This is the outer half of the cover round the left arm's base, which slides 300 mm forward over a fixed sleeve. Fifty a year, wiped daily.

Datum is the arm's vertical axis and the underside of its moving plate. Two M4 posts end 27 mm below it, 48 mm outward, one 34 mm ahead of the axis and one 22 mm behind. The arm's round turret, 226 mm across, starts 205 mm up. The sleeve is 217 mm wide, and its top lies 194 mm up. With the slide in, its front edge lies 52 mm behind the axis and its roof begins at 118 mm; with the slide out, at 418 mm. That opening must stay covered. The cart's rim lies 46 mm below datum. The other half meets yours on the centre plane. A strap under the roof joins them, with an M3 thread 415 mm back and 11 mm outward.

Half a drum with a long tail does it: a radius of 113 mm to match the turret, ending 2 mm below it, and a roofed tail that runs 437 mm back. With the slide out, the tail still overlaps the sleeve's roof by 19 mm.

At 50 a year an injection mould of this size would not pay, so the shell is thermoformed from ABS and routed. It is formed sideways, away from the centre plane, with 1.1° of draft on floor and roof. The 3 mm wall leaves 1.5 mm beside the sleeve.

The floor lies 31 mm below datum, 15 mm over the cart's rim, and is screwed up against the two posts. It stops 48 mm behind the axis, because the sleeve's edge comes to 52 mm. The lower edges are rounded to 35 mm and the tail's roof to 30 mm, so that a cloth runs over them. One countersunk M3 screw ties the tail to the strap.

CAD program (CadQuery, mm):

```python
"""Left outer shell. X runs forward and Y outward from the arm's axis; Z is the height over the ground with the arm at its lowest, so the brief's datum lies at Z = 618."""

import math
import cadquery as cq

COVER_DRAFT = 1.1
DRUM_R, DRUM_Z, DRUM_EDGE, SHELL_T, SEAM = 113, (587, 821), 35, 3, 0.5
TAIL_X, TAIL_TOP, TAIL_R, TAIL_STEP = -437, 820, 30, -48
TAIL_HEM, TAIL_CORNER = 647, 20


def tan(degrees):
    return math.tan(math.radians(degrees))


STRAP_X = TAIL_X + 22
STRAP_Y = 11
SHELL_BOLTS = [(34, 48), (-22, 48)]


def shell_floor(y):
    return DRUM_Z[0] + y * tan(COVER_DRAFT)


def drum_skin(wall):
    """The drum with its neck and tail running on past the trim."""
    r, top, end = DRUM_R - wall, DRUM_Z[1] + 12, TAIL_X - 12
    eaves = TAIL_TOP - wall - r * tan(COVER_DRAFT)
    roof = (
        cq.Workplane("YZ", origin=(end - 20, 0, 0))
        .polyline([(-5, TAIL_TOP - wall + 5 * tan(COVER_DRAFT)), (r, eaves), (r, 700), (r + 5, 700), (r + 5, 900), (-5, 900)])
        .close()
        .extrude(20 - end)
        .edges(cq.selectors.NearestToPointSelector(((end - 20) / 2, r, eaves)))
        .fillet(TAIL_R - wall)
        .cut(cq.Workplane("XY", origin=(0, 0, 600)).circle(r - 0.3).extrude(350))
    )
    below = (
        cq.Workplane("YZ", origin=(end - 20, 0, 0))
        .polyline([(-130, 500), (130, 500), (130, shell_floor(130) + wall), (-130, shell_floor(-130) + wall)])
        .close()
        .extrude(150 - end)
    )
    return (
        cq.Workplane("XY", origin=(0, 0, DRUM_Z[0] - 10))
        .moveTo(end - 10, -r)
        .lineTo(0, -r)
        .threePointArc((r, 0), (0, r))
        .lineTo(end - 10, r)
        .close()
        .extrude(top - DRUM_Z[0] + 20)
        .cut(below)
        .faces("<Z")
        .edges("not <X")
        .fillet(DRUM_EDGE - wall)
        .cut(roof)
    )


STRAP_SCREW_Z = TAIL_TOP - (STRAP_Y - 4) * tan(COVER_DRAFT)


def shell_scrap():
    z = TAIL_HEM
    return (
        cq.Workplane("XZ")
        .polyline([
            (TAIL_STEP, 570), (TAIL_STEP, z), (TAIL_X, z), (TAIL_X, z + 2 * TAIL_CORNER),
            (TAIL_X - 40, z + 2 * TAIL_CORNER), (TAIL_X - 40, 570),
        ])
        .close()
        .extrude(-130)
        .edges(cq.selectors.NearestToPointSelector((TAIL_STEP, 65, z)))
        .fillet(11)
        .edges(cq.selectors.NearestToPointSelector((TAIL_X, 65, z)))
        .fillet(TAIL_CORNER)
    )


def make_left_outer_shell():
    trim = (
        cq.Workplane("XY")
        .box(130 - TAIL_X, 130 - SEAM / 2, DRUM_Z[1] - 500, centered=False)
        .translate((TAIL_X, SEAM / 2, 500))
    )
    return (
        drum_skin(0)
        .cut(drum_skin(SHELL_T))
        .intersect(trim)
        .cut(shell_scrap())
        .copyWorkplane(cq.Workplane("XY", origin=(0, 0, DRUM_Z[0])))
        .pushPoints(SHELL_BOLTS)
        .circle(4.5 / 2)
        .cutBlind(8)
        .copyWorkplane(cq.Workplane("XY", origin=(0, 0, STRAP_SCREW_Z)))
        .pushPoints([(STRAP_X, STRAP_Y)])
        .cskHole(3.4, 2 * 1.12 * 3, 90, depth=4)
    )


result = make_left_outer_shell()
```
